We need a cover that keeps weld spatter off the linear rail along one side of a robot's floor track. Measure x from the middle of a track section, y outward from the track's centre line, z up from the floor.

- Section length: 1,520 mm, with another cover or an end plate following directly.
- Feet: top face at z = 20, with M6 threads at x = ±470, y = 407.
- Frame lugs, 200 mm long, stand on the feet at x = ±470, from y = 330 to 380 and up to z = 45; levelling screws that pass through them reach z = 80.
- The rail lies from y = 253 to 287, with its top at z = 188. Steel scrapers on the bearing blocks wipe it.
- The moving bearing blocks and their risers reach y = 305 and pass upward to the carriage, whose underside is at z = 256. Grease lines hang down to z = 246. On one side of the track, moving covers hang from y = 400 outward, down to z = 139.
- A cable trough begins at y = 424.

It carries no load beyond an occasional boot. We need 800 a year.

The cover must stand on the feet, rise past the lugs and reach in toward the rail without touching the moving blocks. One strip folded to a Z does all three, so I laser-cut it from 2 mm DC01, fold it twice, weld two posts under its lip and powder-coat it.

The upper lip ends at y = 312, which leaves 7 mm to the blocks. That is 25 mm short of the rail, so the cover stops only spatter that flies in from outside flatter than 30 degrees. What falls more steeply still lands on the rail, and the blocks' scrapers must push it off; no fixed cover can close this gap, as the blocks pass there. Its top is at z = 222, 24 mm under the grease lines. The upright's inner face is at y = 383, 3 mm outside the lugs. The foot flange ends at y = 420, short of the trough.

At 1,518 mm long, neighbouring covers keep a 2 mm gap and never have to be forced in. Two 6.6 mm holes meet the threads in the feet. The folds stiffen the strip along its length, so no further supports are needed between the feet.

At the feet, the folded strip alone is too weak for a boot. 800 N in the middle of the lip, 36 mm from the upright, bends the upright with 29 N m. Even if 400 mm of its length share this, its top leans in by 28,800 × 200² / (2 × 210,000 × 267) = 10 mm, and there are only 7 mm to the blocks. So the lip has two posts of round steel, 16 mm in diameter and 175 mm long, at x = -522 and 418, y = 345, which stand on the lugs between their screws. The boot then presses 3 mm beside a post's axis and leaves the upright 800 × 3 = 2,400 N mm at most, which leans its top in by less than 1 mm. A post that ends 1 mm short adds 200 / (2 × 39) = 2.6 mm, and the lip still clears the blocks.

CAD program (CadQuery, mm):

```python
"""Side cover."""

import cadquery as cq

CLEARANCE = {3: 3.4, 4: 4.5, 5: 5.5, 6: 6.6, 8: 9, 10: 11, 12: 13.5, 16: 17.5, 20: 22}

SECTION = 1520  # two sections of 1,520 x 760, each welded and then milled as one
FOOT_SPAN = 940
FOOT_T = 20
COVER_TOP, COVER_T, COVER_Y, COVER_SLOT, COVER_FOOT = 222, 2, 384, 312, 420
SCREW_D = 6

SECTION_FEET = [-FOOT_SPAN / 2, FOOT_SPAN / 2]


def bend_radius(t):
    return t if t < 3 else 1.5 * t


SECTION_COVER = SECTION - 2

top = COVER_TOP - COVER_T / 2

LUG_TOP, POST_D = 45, 16
POSTS = [(x - 52, 345) for x in SECTION_FEET]  # they stand on the frame's lugs, between the screws, and carry a boot on the lip

inner = bend_radius(COVER_T)
outer = inner + COVER_T
back, front = COVER_Y - COVER_T / 2, COVER_Y + COVER_T / 2

# The section of bent sheet
sheet = (
    cq.Workplane("YZ")
    .moveTo(COVER_SLOT, COVER_TOP)
    .lineTo(front - outer, COVER_TOP)
    .tangentArcPoint((outer, -outer))
    .lineTo(front, FOOT_T + COVER_T + inner)
    .tangentArcPoint((inner, -inner))
    .lineTo(COVER_FOOT, FOOT_T + COVER_T)
    .lineTo(COVER_FOOT, FOOT_T)
    .lineTo(back + outer, FOOT_T)
    .tangentArcPoint((-outer, outer))
    .lineTo(back, COVER_TOP - COVER_T - inner)
    .tangentArcPoint((-inner, inner))
    .lineTo(COVER_SLOT, COVER_TOP - COVER_T)
    .close()
    .extrude(SECTION_COVER / 2, both=True)
)

# The holes that the side cover screws pass
holes = (
    cq.Workplane("XY", origin=(0, 0, FOOT_T - 1))
    .pushPoints([(x, COVER_FOOT - 13) for x in SECTION_FEET])
    .circle(CLEARANCE[SCREW_D] / 2)
    .extrude(COVER_T + 2)
)

# welded under the lip
posts = (
    cq.Workplane("XY", origin=(0, 0, LUG_TOP))
    .pushPoints(POSTS)
    .circle(POST_D / 2)
    .extrude(top - LUG_TOP)
)

result = sheet.cut(holes).union(posts)
```
